This upper floor inside a chiller carries a 4 kg cold tank, pump and electrics, plus 200 N when someone leans on top; 1,500 a year. Positions are x/y, mm left and back from the housing's front right corner, and z is the height above the bench: posts support it at z 342.1 (M4 at 38/125, 210/125, 38/360, 210/360), tank legs take M4 at 126/148, 194/253, 58/253, and through it pass 10 mm stubs (166/229, 166/282, 86/183), a probe lead (124/206), 8 mm pipes (118/170, 158/168), a 26 mm float boss with 9 mm lagging (126/272) and 16 mm grommets (186/356, 68/122). M4 holds the pump bracket (141/203, 191/203) and, at z 354, baffle (45/31, 155/31), port bracket (9.6/197, 9.6/309) and rear panel (42.5/384, 212.5/384); M3 holds a board (30/44, 126/44, 30/104, 126/104) and supply (174.5/66, 229.5/66); earth studs are M4 (212/335, 140/356, 234/108, 234/360).

Tank and leaning arm together put about 240 N on a floor that many pipes must pierce. I use 1.9 mm galvanised steel, laser cut and bent.

Taken as a beam across the 172 mm between posts, the moment is 240 × 172 / 4 = 10,300 N·mm. Of the 235 mm between front and rear posts, the float, probe and pipe holes leave 165 mm, with a modulus of 165 × 1.9² / 6 = 99 mm³. That gives about 104 MPa, with no help counted from the rims.

Front to rear the posts stand 235 mm apart, and the moment is 240 × 235 / 4 = 14,100 N·mm. Here I count on the two side rims: with 60 mm taken off the floor's width for the float's hole and a stub's, floor and rims together have a modulus of about 265 mm³. That gives about 53 MPa, so the rims must stay whole.

All four edges turn up: 18 mm above the floor at front, rear and right, 10 mm at the left. The three higher rims take the screws at z 354 in press-in nuts, so baffle and rear panel also brace the deck.

Stubs and pipes pass through 14 mm holes, which leave 2 mm round a stub. The float's hole is 46 mm, to clear its lagging by 1 mm all round.

The model, in CadQuery:

```python
"""Deck."""

import cadquery as cq

SHEET, PLATE = 1.21, 1.9
DEPTH = 384
SIDE_X = -255
M4_HOLE, NUT_HOLE = 5, 5.4
PORT_RECESS = 6.5
DECK_X, DECK_Y, DECK = (-248, -PORT_RECESS - SHEET - PLATE), (31, DEPTH), 344
UNDER_DECK = DECK - PLATE
POSTS = [(-210, 125), (-38, 125), (-38, 360), (-210, 360)]  # x, y
PORT_AT = (253, 330)
PORT_PITCH = 48
OUT_Y = PORT_AT[0] - PORT_PITCH / 2
TANK_AT = (-126, 224)
PUMP_AT, DRAIN_AT, RETURN_AT, PROBE_AT, FLOAT_AT = (-166, OUT_Y), (-166, 282), (-86, 183), (-124, 206), (-126, 272)
STUBS = [PUMP_AT, DRAIN_AT, RETURN_AT]
LEGS = [(-126, 148), (-194, 253), (-58, 253)]
LAGGING = 9
BOSS_D = 26
PUMP_FOOT = 36
PUMP_HOLES = 50
TUBE_R = 16
COIL_OUT, COIL_IN = (TANK_AT[0] - 2 * TUBE_R, 168), (-118, 170)
POWER_AT = (-78, 74)
POWER_HOLES = (96, 60)
SUPPLY_AT = (-202, 66)
SUPPLY_HOLES = 55
EARTH_AT = (-212, 335)
BONDS_AT = [(-140, 356), (-234, 108), (-234, 360)]
GROMMET_HOLE, GROMMETS = 16, [(-186, 356), (-68, 122)]

BRACKET = [(PUMP_AT[0] + side * PUMP_HOLES / 2, PUMP_AT[1] - PUMP_FOOT + 10) for side in (-1, 1)]
STANDOFFS = [(POWER_AT[0] + i * POWER_HOLES[0] / 2, POWER_AT[1] + j * POWER_HOLES[1] / 2) for i in (-1, 1) for j in (-1, 1)]
SUPPLY_SEATS = [(SUPPLY_AT[0] + side * SUPPLY_HOLES / 2, SUPPLY_AT[1]) for side in (-1, 1)]


def folded(section, ends, tops, length, bends):
    """Deck plate with a flange turned up at each end; bends selects the edges along the folds."""
    (a, b), (top_a, top_b) = ends, tops
    return (
        section
        .polyline([
            (a, top_a), (a, UNDER_DECK), (b, UNDER_DECK), (b, top_b),
            (b - PLATE, top_b), (b - PLATE, DECK), (a + PLATE, DECK), (a + PLATE, top_a),
        ])
        .close()
        .extrude(length)
        .edges(bends).filter(lambda e: abs(e.Center().z - DECK) < 0.01).fillet(PLATE)
        .edges(bends).edges("<Z").fillet(2 * PLATE)
    )


(x0, x1), (y0, y1), rim = DECK_X, DECK_Y, DECK + 18
part = folded(cq.Workplane("XZ", origin=(0, y1 - 5, 0)), DECK_X, (DECK + 10, rim), y1 - y0 - 10, "|Y").union(
    folded(cq.Workplane("YZ", origin=(x0 + 15, 0, 0)), DECK_Y, (rim, rim), x1 - x0 - 28, "|X")
)

# Holes through the deck
for d, points in (
    (14, [*STUBS, PROBE_AT, COIL_IN, COIL_OUT]),
    (BOSS_D + 2 * LAGGING + 2, [FLOAT_AT]),
    (GROMMET_HOLE, GROMMETS),
    (M4_HOLE, LEGS),
    (4, [EARTH_AT, *BONDS_AT]),
    (M4_HOLE, [*POSTS, *BRACKET]),
    (4.2, STANDOFFS),
    (3.4, SUPPLY_SEATS),
):
    part = part.cut(
        cq.Workplane("XY", origin=(0, 0, DECK - 6)).pushPoints(points).circle(d / 2).extrude(9)
    )

# Nut holes through the flanges: baffle top, rear deck, ports
for flange, across in (
    (cq.Workplane("XZ", origin=(0, y0 + 2 * PLATE, DECK + 10)), (-155, -45)),
    (cq.Workplane("XZ", origin=(0, y1, DECK + 10)), (SIDE_X / 2 - 85, SIDE_X / 2 + 85)),
    (cq.Workplane("YZ", origin=(x1 - 2 * PLATE, 0, DECK + 10)), (PORT_AT[0] - 56, PORT_AT[0] + 56)),
):
    part = part.cut(
        flange.pushPoints([(u, 0) for u in across]).circle(NUT_HOLE / 2).extrude(2 * PLATE)
    )

result = part
```
